A hollow post on a robot's carriage carries a 6 kg valve box and leads cables up into it; design the flat wall that closes the post on its left and right. From the wall's lower front corner, the box's floor lies 241 mm up, with a cable opening from 94 to 138 mm back, while a sliding beam takes all the room beyond 70 mm back, up to a height of 140 mm. Cables enter through an oval rubber grommet of 52 x 28 mm, centred 25 mm back and 54 mm up. Front and back walls are welded between the two sides, and the carriage accelerates at up to 12 m/s² in the plane of this part. 400 a year.

The post must rise in front of the beam and end above it, so the wall is cranked. It goes up 50 mm deep, clear of the beam, then leans back from 139 mm at the rear edge and 150 mm at the front. At the top it spans 85 to 145 mm, round the box's cable opening.

The bends are rounded, 25 mm at the back and 28 mm at the front, so that 3 mm front and back walls follow the edges, and cables meet no sharp corner.

With the box's middle some 300 mm up and 140 mm behind the foot, the moment is 6 x 12 x 0.3 + 6 x 9.81 x 0.14 = 30 N m. Two 3 mm sides alone carry that at 15 MPa, even through the cable slot.

DC01 sheet welds well, and the laser cuts outline and slot together.

The part in build123d (millimetres):

```python
"""Post side."""

import math
from types import SimpleNamespace as Sizes
from build123d import *

Z = Vector(0, 0, 1)
CUT = Mode.SUBTRACT
CASTOR_H = 160
TUBE = 80
TUBE_TOP = CASTOR_H + TUBE
COLUMN_H = 245
STAND_TOP_T = 20
MOUNT_Z = TUBE_TOP + COLUMN_H + STAND_TOP_T
FOOT_T = 15
PEDESTAL_Z = MOUNT_Z + FOOT_T
PEDESTAL_H = 255
SADDLE_T = 15
BEAM_H = 100
BEAM_BOTTOM = PEDESTAL_Z + PEDESTAL_H + SADDLE_T
BEAM_TOP = BEAM_BOTTOM + BEAM_H
SEAT_DEPTH = 3
HG20 = Sizes(w=20, h=17.5, seat=9, hole=6, sink=9.5, screw="Cap screw M5x16", block_w=44, block_l=92, high=30, gap=4.6, holes=32, pitch=50, port=24)
RAIL_Z = BEAM_TOP - SEAT_DEPTH
PLATE_T = 16
PLATE_Z = RAIL_Z + HG20.high
PLATE_TOP = PLATE_Z + PLATE_T
POST_D = 50
POST_T = 3
POST_FOOT_T = 6
POST_KNEE = 150
POST_CRANK = 85
POST_R = 25
POST_PORT = 54
BOX_Z = 1180
POST_H = BOX_Z - PLATE_TOP - POST_FOOT_T
POST_SLOT = (52, 28, 14)


def outline(*corners):
    """A face through corners (x, y) or (x, y, radius)."""
    points, ends = [Vector(c[0], c[1]) for c in corners], []
    for k, (here, corner) in enumerate(zip(points, corners)):
        a, b = (points[k - 1] - here).normalized(), (points[(k + 1) % len(points)] - here).normalized()
        r, half = corner[2] if len(corner) > 2 else 0, math.radians(a.get_angle(b)) / 2
        ends.append((here + a * (r / math.tan(half)), here + (a + b).normalized() * (r / math.sin(half) - r) if r else None, here + b * (r / math.tan(half))))
    edges = []
    for (start, middle, end), following in zip(ends, ends[1:] + ends[:1]):
        if middle is not None:
            edges.append(Edge.make_three_point_arc(start, middle, end))
        if (following[0] - end).length > 1e-6:
            edges.append(Edge.make_line(end, following[0]))
    face = Face(Wire(edges) if any(len(c) > 2 for c in corners) else Wire.make_polygon(points))
    return face if face.normal_at().Z > 0 else -face


POST_LEAN = POST_CRANK / (POST_H - POST_KNEE)
POST_BACK_KNEE = POST_KNEE - 11

with BuildPart() as part:
    extrude(outline((0, 0), (POST_D, 0), (POST_D, POST_BACK_KNEE, POST_R), (POST_D + (POST_H - POST_BACK_KNEE) * POST_LEAN, POST_H), (POST_CRANK, POST_H), (0, POST_KNEE, POST_R + POST_T)), POST_T, dir=Z)
    with BuildSketch():
        with Locations((POST_D / 2, POST_PORT)):
            SlotOverall(*POST_SLOT[:2], rotation=90)  # the cables enter here
    extrude(amount=POST_T, mode=CUT)

result = part.part
```
